The free end of an electronics tray must be held central in a dry, anodised aluminium tube of 100 mm bore, and must slide along it when the tray is drawn out. The tray's end there is a tongue 70 mm wide and 2 mm thick, lying 4 to 6 mm below the tube's axis. Two press nuts under it, one behind the other and both 7 mm to port, are 6.3 mm wide, stick out 1.5 mm and have to pass through as the part goes on. Just ahead, a camera mount offers one hole for a 2.9 mm tapping screw, 5 mm above the axis and 0.4 mm to port. There is 5.5 mm of length between the tray's shoulder and the camera mount. Camera leads pass above the tongue. A hard knock puts about 10 N on the part. Yearly need: 50.

It slides on anodised aluminium without grease, which points to acetal. Every feature goes straight through, so it is laser-cut from 5 mm sheet and fits the 5.5 mm of room.

The outside is 99.4 mm, so it slides in the 100 mm bore with 0.3 mm all round. The ring is about 8 mm wide, and a band across it carries the tray in a slot of 70.4 x 2.4 mm. That leaves 0.2 mm at each face of the tongue. Below the slot the band is 6.8 mm high and above it 4.8 mm, ample for 10 N.

A notch in the slot's lower edge, 8 mm wide, lets the press nuts through. A small tab above the band takes the one screw in a 3.6 mm hole; the slot already stops the guide from turning. The rest of the ring is open for the leads.

The part in build123d (millimetres):

```python
"""Tray guide. Slides in the tube and holds the tray's free end; it is screwed to the back of the camera mount."""

from build123d import *

MAIN_D = 110
MAIN_HALF = 190
TUBE_WALL = 5
CAP_T = 10
DOME_RIM = 9.5
DOME_X = MAIN_HALF + CAP_T + DOME_RIM
TRAY_T = 2
TRAY_TOP = -4
TRAY_TONGUE = 35
GUIDE_T, GUIDE_RIM, GUIDE_BAND, GUIDE_PLAY = 5, 8, (-13, 1), 0.4
GUIDE_SCREW = (0.4, 5)
GUIDE_CLEAR = 3.6
MOUNT_SCREW_X = (-46, -34)
MOUNT_SCREWS = [(DOME_X + x, 7) for x in MOUNT_SCREW_X]

r = MAIN_D / 2 - TUBE_WALL
with BuildPart() as guide:
    with BuildSketch():
        Circle(r - 0.75 * GUIDE_PLAY)
        Circle(r - GUIDE_RIM, mode=Mode.SUBTRACT)
        with Locations((0, sum(GUIDE_BAND) / 2)):
            Rectangle(2 * (r - GUIDE_RIM), GUIDE_BAND[1] - GUIDE_BAND[0])
        with Locations(GUIDE_SCREW):
            RectangleRounded(9, 11, 2)
            Circle(GUIDE_CLEAR / 2, mode=Mode.SUBTRACT)
        with Locations((0, TRAY_TOP - TRAY_T / 2)):
            Rectangle(2 * TRAY_TONGUE + GUIDE_PLAY, TRAY_T + GUIDE_PLAY, mode=Mode.SUBTRACT)
        with Locations((MOUNT_SCREWS[0][1], TRAY_TOP - TRAY_T)):  # lets the clinch nuts through
            Rectangle(8, 4, mode=Mode.SUBTRACT)
    extrude(amount=GUIDE_T)

result = guide.part
```
